Spraying drones of this type stand on four pull-out legs, which makes 4,000 a year. Measured down the leg from its socket's mouth, the socket runs up to a floor at -50 mm and is 28.3 mm wide there and 29.3 mm at the mouth; a rib 4 mm wide and 14 mm long stands down from that floor on the -y side. A spring clip made for a 24 mm bore sits inside the leg and puts a 6 mm button out on +y at -26 mm, with a dimple opposite. A rubber foot grips the lowest 15 mm, 22 mm across at the end, which lies at 206 mm; the leg leans out 3.5°, and a hard landing pushes up with 200 N, as far as 36 mm outboard of its end, on wet ground.

The landing force acts off the axis, so bending decides the leg, not compression. At the lower end 200 N × 36 mm = 7.2 N m, and a 22 mm tube with an 18.6 mm bore sees 14 MPa. At the mouth the moment grows to about 10 N m, but there the leg is 29 mm across and sees about 7 MPa.

PA6-GF30 carries that wet. The taper inside and out lets the leg mould in one piece on a long core, held at both ends so that it can't bend aside.

The top is 28 mm with a 24.4 mm bore for the clip. A 6.8 mm hole, drilled right through in a jig, takes the button on one side and its dimple on the other.

A slot for the socket's rib flares to 20 mm at the top and closes to about 4 mm. A leg put in slightly turned is led round until its button meets the hole; one put in the wrong way round doesn't seat.

The part in CadQuery (millimetres):

```python
"""Leg. Z runs down the leg from the socket's mouth."""

import cadquery as cq

LEAD = 0.5  # lead-in chamfer
SOCKET_FLOOR = 100
SOCKET_MOUTH = 150
LEG_END, LEG_DS, LEG_BORES = 356, (28, 29, 22), (24.4, 18.6)
BUTTON_AT = 124
BUTTON_HOLE_D = 6.8
KEY_W, KEY_L, KEY_FLARE = 4, 14, (10, 9)  # a rib in the socket and a flared slot in the leg: it seats only with its button at the hole


def turned(*profile):
    """A solid of revolution about Z through (radius, height) points."""
    return cq.Workplane("XZ").polyline(profile).close().revolve(360, (0, 0), (0, 1))


drilled = True

top, end = SOCKET_FLOOR - SOCKET_MOUTH, LEG_END - SOCKET_MOUTH
leg = turned((LEG_BORES[0] / 2, top), (LEG_DS[0] / 2 - LEAD, top), (LEG_DS[0] / 2, top + 1), (LEG_DS[1] / 2, 0),
             (LEG_DS[2] / 2, end - 1), (LEG_DS[2] / 2 - LEAD, end), (LEG_BORES[1] / 2, end))

# key slot
side = [(KEY_FLARE[0], top), (KEY_W / 2 + 0.25, top + KEY_FLARE[1]), (KEY_W / 2 + 0.1, top + KEY_L + 1)]
leg = leg.cut(
    cq.Workplane("XZ")
    .polyline(side + [(-y, z) for y, z in side[::-1]])
    .close()
    .extrude(LEG_DS[1])
)

if drilled:
    leg = leg.cut(
        cq.Workplane("XZ", origin=(0, 0, BUTTON_AT - SOCKET_MOUTH))
        .circle(BUTTON_HOLE_D / 2)
        .extrude(LEG_DS[1], both=True)
    )

result = leg
```
